A crawler's tilt motor sits in a sealed tube under the camera. This cap closes the tube's left end, lets the motor's lead in, and is the pivot for an arm that steadies the camera bracket. Distances are from the tube's end face.

- Tube: 50 mm outside, 34 mm bore for the first 7 mm, four M3 threads on a 40 circle.
- Arm: 22 mm wide and 5 mm thick, from 6.5 to 11.5 mm outside. It swings 90° each way over the cap's face on an acetal bush made for a 22 mm pivot.
- Lead socket on the centre line: M10 x 1, 8 mm long, with a 17 mm sealing shoulder. Its five wires need room inside.
- Water at 0.25 MPa.
- Up to 150 N sideways on the pivot.
- 25 a year.

Pivot and socket share the centre line, so I put the socket inside the pivot. The cap is one turned piece of 6061-T6, anodised black, with pivot, flange and spigot in a row.

The pivot is 22 mm across and reaches 12 mm out, just past the arm. Its outer 8 mm stay solid round the M10 x 1 thread, and the end face seats the socket's seal. At 150 N the bush sees 150 / (22 × 5) = 1.4 MPa.

The flange is 6 mm thick and ends 0.5 mm short of the arm. As the arm sweeps over the screws, their heads sink 3 mm into counterbores and lie flush.

A spigot 6 mm long enters the tube and carries an O-ring groove. Inside, the bore widens to 16 and then 26 mm for the wires. The water's push, 0.25 × π/4 × 34² = 227 N, presses the cap onto the tube.

CAD program (CadQuery, mm):

```python
"""Socket cap. z runs along the centre line into the tube, whose end face is at z = -30."""

import cadquery as cq

CLEAR = {3: 3.4, 4: 4.5, 5: 5.5, 6: 6.6}
LEAD = 0.4
GROOVE_W = 2.65
GROOVE_H = 1.6
PORT = 10
SLIP = 0.06
CAN_D = 50
CAN_Y = (-30, 48)
CAN_ENDS = (-36, 56)
CAN_MOUTH = 34
CAN_SCREW_R = 20
CAN_SEALS = (-27, 44)
TRUNNION_D = 22
TRUNNION_Y = -42
SOCKET_STEM = 8


def spigot_groove(bore, middle):
    return (
        cq.Workplane("XY", origin=(0, 0, middle - GROOVE_W / 2))
        .circle((bore + 1) / 2)
        .circle(bore / 2 - GROOVE_H)
        .extrude(GROOVE_W)
    )


end = CAN_SEALS[0] + 3

trunnion = (
    cq.Workplane("XY", origin=(0, 0, TRUNNION_Y))
    .circle(TRUNNION_D / 2)
    .extrude(CAN_ENDS[0] - TRUNNION_Y)
    .faces("<Z")
    .edges()
    .chamfer(LEAD)
)

flange = (
    cq.Workplane("XY", origin=(0, 0, CAN_ENDS[0]))
    .circle(CAN_D / 2)
    .extrude(CAN_Y[0] - CAN_ENDS[0])
    .faces(">Z")
    .workplane()
    .hole(16, CAN_Y[0] - (TRUNNION_Y + SOCKET_STEM))
    .faces("<Z or >Z")
    .edges()
    .chamfer(LEAD)
)

spigot = (
    cq.Workplane("XY", origin=(0, 0, CAN_Y[0]))
    .circle((CAN_MOUTH - SLIP) / 2)
    .circle(26 / 2)
    .extrude(end - CAN_Y[0])
    .faces(">Z")
    .edges()
    .chamfer(LEAD)
)

cap = (
    trunnion.union(flange)
    .union(spigot)
    .faces("<Z")
    .workplane()
    .hole(PORT)
    .cut(spigot_groove(CAN_MOUTH, CAN_SEALS[0]))
)

screw_face = cq.Plane(origin=(0, 0, CAN_ENDS[0]), xDir=(1, 0, 0), normal=(0, 0, -1))
cap = (
    cap.copyWorkplane(cq.Workplane(screw_face))
    .polarArray(CAN_SCREW_R, 45, 360, 4)
    .cboreHole(CLEAR[3], 6, CAN_Y[0] - CAN_ENDS[0] - 3)
)

result = cap
```
